In each hip of a walking robot, a yaw servo above turns a roll servo below. This part joins them. Datum: where the two axes cross; z up, x away from the robot's middle, y along the roll axis.

- Yaw disc: faces down at z = 40.1, 20 across, four M3 threads on a 14 circle, 3 deep.
- Roll servo: tail up, top at z = 35.1; x = ±12.35, y = ±14.5. Case holes for 2.2 tapping screws at x = ±10.25: z = 29 on the -y face, 32.75 on the +y face. Covers 14 wide stand 3 proud on both faces, z = 12 to 26.
- A lower cradle half, with M3 inserts at (-17, ±8), meets it at z = 35.1.
- The leg's fork swings ±25° outside y = ±18; its top edge is 12 from the roll axis.
- On assembly the cradle slides in sideways 7.7 high, under a 45° face through (x, z) = (-32, 35.3) and (-16, 51.3).
- Load: 25 N upwards, 1.15 N m about the roll axis, 1.9 N m of yaw.
- 200 a year; one shape for both hips.

The gap between servo tail and yaw disc is 5 mm, so that is the plate's thickness: 3 mm under the screw heads and 2 mm of recess. The disc screws go in from below before the roll servo closes the way. A full rim, 1.5 mm high, centres the disc.

Two cheeks reach down over the servo's faces and take its tapping screws. They start at z = 22. At full roll the fork's edge rises to about z = 20 at their outer corner, so it passes below. Notches in them take the upper ends of the raised covers and key the servo.

Lifted by 7.7 mm, the plate's inner top edge would run 2 mm into the sloping face. A 3 mm bevel there lets it pass.

The leg's tilting load tries to open the corners between plate and cheeks. I therefore print the part in PLA on its side, so that the layers run round those corners and aren't pulled apart. Turned half round, the same part fits the other hip.

The part in build123d (millimetres):

```python
"""Cradle top."""

from collections import namedtuple
from build123d import *

SERVO_TAIL = 35.1
SERVO_SIDE = 12.35
SERVO_FACE = 14.5
PAD_FROM = 12
PAD_TO = 26
PAD_SIDE = 7
FAR = {1: 29, -1: 32.75}
CASE_HOLE_Y = 10.25
DISC_FACE = 18
DISC_CIRCLE = 14
RIM_D = 23.4
RIM_BORE = 20.2
RIM_H = 1.5
PLATE = 4.5
PLAY = 0.2
PLATE_OUT = DISC_FACE + PLATE
HUB_HOLE = 5
BOSS_D = 9
Screw = namedtuple("Screw", "clear recess")
M3 = Screw(3.4, 6.2)
TAPPER = Screw(2.5, 4.6)
GRIP = 3
TAPPER_GRIP = 2
THIGH_OUT = SERVO_FACE + PLATE
CRADLE_T, CRADLE_HALF, CHEEK_FROM = 5, 14.5, 22
CRADLE_TOP = SERVO_TAIL + CRADLE_T
CRADLE_BACK, CRADLE_WALL_Y = -SERVO_SIDE - PLAY, 12.5
CRADLE_BEVEL = 3
Y = Vector(0, 1, 0)
Z = Vector(0, 0, 1)
CUT, SIDES = Mode.SUBTRACT, (1, -1)


def at(origin, way=Z, across=None):
    """A place whose z points along way, and whose x along across."""
    return Plane(origin, x_dir=across, z_dir=way).location


def along(half):
    """The whole outline, from its half at +y."""
    return half + [(x, -y) for x, y in reversed(half)]


def span(half, middle=0):
    return middle - half, middle + half


def block(xs, ys, zs, mode=Mode.ADD):
    with Locations((sum(xs) / 2, sum(ys) / 2, sum(zs) / 2)):
        Box(abs(xs[1] - xs[0]), abs(ys[1] - ys[0]), abs(zs[1] - zs[0]), mode=mode)


def rounds(spots, d, height, mode=Mode.ADD):
    """A cylinder at each place, up its z or, with a negative height, down."""
    with Locations(*spots):
        Cylinder(d / 2, abs(height), align=(Align.CENTER, Align.CENTER, Align.MIN if height > 0 else Align.MAX), mode=mode)


def screw_holes(screws, kind, grip, sink=0):
    """Clearance under the heads of these screws, and a counterbore above."""
    rounds(screws, kind.clear, -grip, CUT)
    if sink:
        rounds(screws, kind.recess, sink, CUT)


def disc_screws(output, face=1):
    """The four screws in a servo's drive disc (face 1) or idler (-1)."""
    return [output * Rot(0, 0, a) * at((DISC_CIRCLE / 2, 0, face * (DISC_FACE + GRIP)), Z * face) for a in range(0, 360, 90)]


def case_screws(case, face, rows=None):
    """Screws into a servo's drive face (1) or rear (-1): the far row, unless others are named."""
    return [case * at((x, s * CASE_HOLE_Y, face * (SERVO_FACE + TAPPER_GRIP)), Z * face) for x in rows or (FAR[face],) for s in SIDES]


def disc_rim(output, face=1, arc=180):
    """Centres a link on a disc. A fork has only the half toward x, on which the disc stops."""
    with Locations(output * Pos(0, 0, face * (DISC_FACE - RIM_H / 2) - RIM_H / 2) * Rot(0, 0, -90)):
        Cylinder(RIM_D / 2, RIM_H, arc_size=arc, align=None)
        Cylinder(RIM_BORE / 2, RIM_H, align=None, mode=CUT)


def disc_seat(output, face=1, sink=PLATE - GRIP):
    """The holes of a link that lies on a servo's disc; the middle one reaches the disc's own screw."""
    screw_holes(disc_screws(output, face), M3, GRIP, sink)
    rounds([output * at((0, 0, face * DISC_FACE), Z * face)], HUB_HOLE, GRIP + sink, CUT)


def pad_notch(case, start=PAD_FROM - PLAY):
    """The room for a servo's raised covers, through both sides; it keys the servo."""
    with Locations(case):
        block((start, PAD_TO + PLAY), span(PAD_SIDE + PLAY), span(PLATE_OUT + 1), CUT)


SKEW = Rot(0, 0, 45)
ROLL_CASE = at((0, 0, 0), -Y, Z)
YAW_CASE = at((0, 0, CRADLE_TOP + DISC_FACE), -Z, -Y)
CRADLE_SCREWS = [at((CRADLE_BACK - BOSS_D / 2, s * (CRADLE_WALL_Y - BOSS_D / 2), SERVO_TAIL + GRIP)) for s in SIDES]

back = CRADLE_BACK - BOSS_D
with BuildPart() as cradle:
    with BuildSketch(Plane.XY.offset(SERVO_TAIL)):
        Polygon(*along([(back, CRADLE_WALL_Y), (-CRADLE_HALF, THIGH_OUT), (CRADLE_HALF, THIGH_OUT)]), align=None)
    extrude(amount=CRADLE_T)
    chamfer(cradle.faces().sort_by(Axis.Z)[-1].edges().sort_by(Axis.X)[0], CRADLE_BEVEL)
    for s in SIDES:
        block(span(CRADLE_HALF), (s * (SERVO_FACE + PLAY / 2), s * THIGH_OUT), (CHEEK_FROM, SERVO_TAIL))
        screw_holes(case_screws(ROLL_CASE, -s), TAPPER, TAPPER_GRIP, PLATE - TAPPER_GRIP)
    pad_notch(ROLL_CASE)
    disc_seat(YAW_CASE * SKEW, 1, CRADLE_T - GRIP)
    disc_rim(YAW_CASE, 1, 360)
    screw_holes(CRADLE_SCREWS, M3, GRIP, CRADLE_T - GRIP)

result = cradle.part
```
